The moving member of a vertical axis, 980 mm long, carries a gripper at its lower end. Datum: its middle, x towards the motor, y to the rear.

- Two rails, 15 mm wide, centred on x = −20, seats at y = ±42; M4 screws every 60 mm.
- A 17 × 17 mm rack, x 30 to 47, back at y = 42, teeth forward; eight M5 screws 125 mm apart, at y = 36. Pinion: 42 mm over its teeth, axis along x at y = 7, from x = 30.5 outward with its washer. It pushes the rack rearward with 0.5 kN.
- End blocks: four M8 screws on a 40 mm square round x = −2; 6 mm pins at (−33.5, 39.5) and (33.5, −39.5).
- Sensor flags clamp anywhere along the rear, at x = 5.
- An 18 mm cable bundle passes inside.

Bending reaches 240 N m from the gripper, and about 360 N m near the ends when the end blocks strike their stops. Fixed walls: x = −41.5 and 60, y = ±66. Nearer stand the guide blocks, from y = ±46.3 outward at x −37 to −3, and the carriage's end plates, which follow beam and rack 1.5 mm off and leave 10 mm over the rear for the flags. 300 a year.

Nearly every interface runs the full length, so one extruded section can hold them all, and 300 m a year pays for a die. I choose 6063-T6, which extrudes well into thin walls.

The section is 80 × 90 mm with 3 mm walls, which thin to 2.4 mm round the T-slots and to 1.8 mm at the corners of the rail grooves. Under each rail and beside the rack lies a slot for a steel nut strip, so the screws don't rely on threads in thin aluminium. A shoulder 7 mm wide backs the rack against the pinion's push. The rebate leaves the pinion's tips 2 mm.

Four bosses of 13 mm are tapped M8 at both ends, 20 mm deep. Two solid corners are reamed for the pins. The core between the bosses passes the cables. The rear T-slot takes the flags; two more slots, in front and on the motor side, are free. Whatever goes into those two must not stand out of the beam, or it strikes the end plates.

Rail and rack seats are milled after extrusion, because an extruded section isn't straight enough. When the gripper is pushed to front or rear, the 3 mm front and rear skins alone keep its 240 N m near 18 MPa. Sideways they alone would see about 53 MPa, and 80 MPa from the stops' 360 N m, which bends the beam that way too. Yield is about 170 MPa, and the side walls help.

The model, in CadQuery:

```python
"""Beam. Its lower end lies on z = 0; x and y run from the middle of the section."""

import cadquery as cq

PITCH = {3: 0.5, 4: 0.7, 5: 0.8, 6: 1.0, 8: 1.25, 12: 1.5}
EDGE, REAM_LEAD = 0.5, 0.3  # chamfer on outlines and lead-ins, and on reamed holes
DOWEL_D = 6
BEAM_X, BEAM_Y, BEAM_L, BEAM_R = 80, 90, 980, 2
BEAM_WALL = 3
SLOT_W, SLOT_LIP, SLOT_ROOM, SLOT_DEEP, SLOT_BEVEL = 8, 4.5, 15, 12.2, 2.7  # T-slot for slot 8 nuts, its inside
FRONT_SLOT_X, SIDE_SLOT_Y = 20, -27
REAR_SLOT_X = 5
REBATE_X, REBATE_Y = 29, -16  # rack and pinion run in this rebate: its floor in x, its front edge in y
CORE_X, PORT_GRID, PORT_BOSS, PORT_WEB = -2, 40, 13, 4  # four screw ports round the hollow core
PORT_TAP, PORT_DEPTH = 8, 20
BEAM_DOWEL_X, BEAM_DOWEL_Y = 33.5, 39.5  # two solid corners take the dowels of the end blocks
DOWEL_DEPTH = 8
STRIP_MOUTH, STRIP_LIP, STRIP_ROOM, STRIP_DEEP = 5.6, 3, 10.6, 11.3  # slots for the nut strips
RAIL_X = -20
RAIL_SEAT = 42
RAIL_W = 15
RAIL_PLAY = 0.1
RACK_H = 17
RACK_SEAT, RACK_BACK = 30, 42
RACK_SHOULDER = 7
RACK_HOLE = 6


def grid(du, dv, u=0, v=0):
    return [(u + i * du / 2, v + j * dv / 2) for i, j in ((-1, -1), (1, -1), (1, 1), (-1, 1))]


def outline(corners):
    """A bar through corners (u, v) or (u, v, radius), counter-clockwise."""
    bar = cq.Workplane("XY").polyline([c[:2] for c in corners]).close().extrude(BEAM_L)
    for c in corners:
        if len(c) > 2:
            bar = bar.edges(cq.selectors.NearestToPointSelector((c[0], c[1], BEAM_L / 2))).fillet(c[2])
    return bar


def groove(half_profile, x, y, angle=0):
    """A groove along the beam, symmetric about its u axis, which points out of the beam at angle."""
    points = half_profile + [(u, -v) for u, v in reversed(half_profile)]
    return (
        cq.Workplane("XY")
        .polyline(points)
        .close()
        .extrude(BEAM_L)
        .rotate((0, 0, 0), (0, 0, 1), angle)
        .translate((x, y, 0))
    )


PORTS = grid(PORT_GRID, PORT_GRID, CORE_X)

x, y = BEAM_X / 2, BEAM_Y / 2
xi, yi, port = x - BEAM_WALL, y - BEAM_WALL, PORT_GRID / 2
ledge, toe = RACK_SEAT + RACK_SHOULDER, RACK_BACK - RACK_H - 1
t_slot = [(1, SLOT_W / 2), (-SLOT_LIP, SLOT_W / 2), (-SLOT_LIP, SLOT_ROOM / 2),
          (SLOT_BEVEL - SLOT_DEEP, SLOT_ROOM / 2), (-SLOT_DEEP, SLOT_ROOM / 2 - SLOT_BEVEL)]
strip_slot = [(1, STRIP_MOUTH / 2), (-STRIP_LIP, STRIP_MOUTH / 2), (-STRIP_LIP, STRIP_ROOM / 2), (-STRIP_DEEP, STRIP_ROOM / 2)]
box_x, box_y = STRIP_ROOM / 2 + PORT_WEB, RAIL_SEAT - STRIP_DEEP - BEAM_WALL
solid = BEAM_DOWEL_Y - DOWEL_D / 2 - BEAM_WALL

# The grooves of both rails with their lead-ins
half, depth = (RAIL_W + RAIL_PLAY) / 2, y - RAIL_SEAT
rail_groove = groove([(-depth, half), (-EDGE, half), (EDGE, half + 2 * EDGE)], RAIL_X + RAIL_PLAY / 2, y, 90)

hollow_points = [
    (-xi, -yi), (RAIL_X - box_x, -yi), (RAIL_X - box_x, -box_y), (RAIL_X + box_x, -box_y), (RAIL_X + box_x, -yi),
    (10, -yi), (10, -34), (16, -29), (16, -18), (22, -18), (26, -17), (26, 28), (20, 28), (20, port), (16, port),
    (16, 30), (-1, 30), (-5, 34), (-5, yi),
    (RAIL_X + box_x, yi), (RAIL_X + box_x, box_y), (RAIL_X - box_x, box_y), (RAIL_X - box_x, solid), (-xi, solid),
]
hollow = (
    cq.Sketch()
    .polygon(hollow_points + hollow_points[:1])
    .push(PORTS)
    .circle(PORT_BOSS / 2, mode="s")
    .reset()
    .push([(CORE_X - port, 0)])
    .rect(BEAM_WALL, BEAM_Y, mode="s")
    .reset()
    .clean()
    .vertices()
    .fillet(0.6)
    .reset()
)

beam = (
    outline([(-x, -y, BEAM_R), (x, -y, BEAM_R), (x, REBATE_Y, 1), (REBATE_X, REBATE_Y, 1), (REBATE_X, toe), (RACK_SEAT, toe),
             (RACK_SEAT, RACK_BACK), (ledge, RACK_BACK), (ledge, y, 1), (-x, y, BEAM_R)])
    .cut(rail_groove)
    .cut(rail_groove.mirror("XZ"))
    .cut(groove(t_slot, FRONT_SLOT_X, -y, -90))
    .cut(groove(t_slot, x, SIDE_SLOT_Y))
    .cut(groove(t_slot, REAR_SLOT_X, y, 90))
    .cut(groove(strip_slot, RAIL_X, -RAIL_SEAT, -90))
    .cut(groove(strip_slot, RACK_SEAT, RACK_BACK - RACK_HOLE))
    .cut(groove(strip_slot, RAIL_X, RAIL_SEAT, 90))
    .cut(cq.Workplane("XY").placeSketch(hollow).extrude(BEAM_L))
    .cut(cq.Workplane("XY").pushPoints(PORTS).circle((PORT_TAP - PITCH[PORT_TAP]) / 2).extrude(BEAM_L))
)

# Threads and dowel seats in both ends; v runs along -y on the lower one
lower = cq.Plane(origin=(0, 0, 0), xDir=(1, 0, 0), normal=(0, 0, -1))
upper = cq.Plane(origin=(0, 0, BEAM_L), xDir=(1, 0, 0), normal=(0, 0, 1))
ream = DOWEL_D + 0.02
for face, hand in ((lower, -1), (upper, 1)):
    dowels = [(side * BEAM_DOWEL_X, -side * hand * BEAM_DOWEL_Y) for side in (-1, 1)]
    beam = (
        beam.copyWorkplane(cq.Workplane(face))
        .pushPoints(PORTS)
        .hole(PORT_TAP, PORT_DEPTH)
        .copyWorkplane(cq.Workplane(face))
        .pushPoints(dowels)
        .cskHole(ream, ream + 2 * REAM_LEAD, 90, DOWEL_DEPTH)
    )

result = beam
```
